- Keeps a brake hub at its distance from the rear ball bearing on a servo motor's shaft.
- Datum: the rear face of the 6204 bearing, z = 0.
- It may touch only the bearing's inner ring, 20 mm bore and about 28 mm outside.
- Brake hub: front face at z = 13, 30 mm in diameter, keyed to the shaft and held from behind by a circlip.
- Shaft between them: 18.98 mm in diameter.
- It passes through a fixed 30 mm hole from z = 2.2 to 6 and must not rub.
- Turns at 2500 rpm; carries only the 0.15 kg hub and the thrust of fitting.
- Dry, up to about 110 °C.
- 4,000 a year.

Length is what matters here: 13 mm between square ends sets the hub's position. A plain ring turned from free-cutting bar gives that directly, and steel keeps its length under the fitting thrust. It is blackened against rust.

The 19.05 mm bore slides over the shaft with 0.07 mm of play, so it needs no press and comes off with the brake.

The outside is 24.5 mm. That is wide enough to bear on the inner ring's face beyond its rounded corner, and well inside the ring's 28 mm, so it cannot touch the part that stands still. In the 30 mm hole it leaves 2.75 mm all round. Chamfers of 0.4 mm remove the burrs that would tilt it.

The model, in build123d:

```python
"""Brake spacer."""

from build123d import *

UP = (Align.CENTER, Align.CENTER, Align.MIN)
CUT = Mode.SUBTRACT
MID_Z, MID_T = 120, 7
BRAKE_Z = MID_Z + MID_T
RING_EDGE = 0.4
REAR_BEARING, REAR_BEARING_Z = (20, 47, 14), 107  # 6204
REAR_BEARING_END = REAR_BEARING_Z + REAR_BEARING[2]
BRAKE_BORE = 19
BRAKE_FLANGE = 7
HUB_Z = BRAKE_Z + BRAKE_FLANGE
SPACER_D, SPACER_BORE, SPACER_L = 24.5, BRAKE_BORE + 0.05, HUB_Z - REAR_BEARING_END
bore = SPACER_BORE
outside = SPACER_D
width = SPACER_L
edge = RING_EDGE

with BuildPart() as ring:
    Cylinder(outside / 2, width, align=UP)
    Cylinder(bore / 2, width, align=UP, mode=CUT)
    if edge:
        chamfer(ring.edges().filter_by(GeomType.CIRCLE), edge)

result = ring.part
```
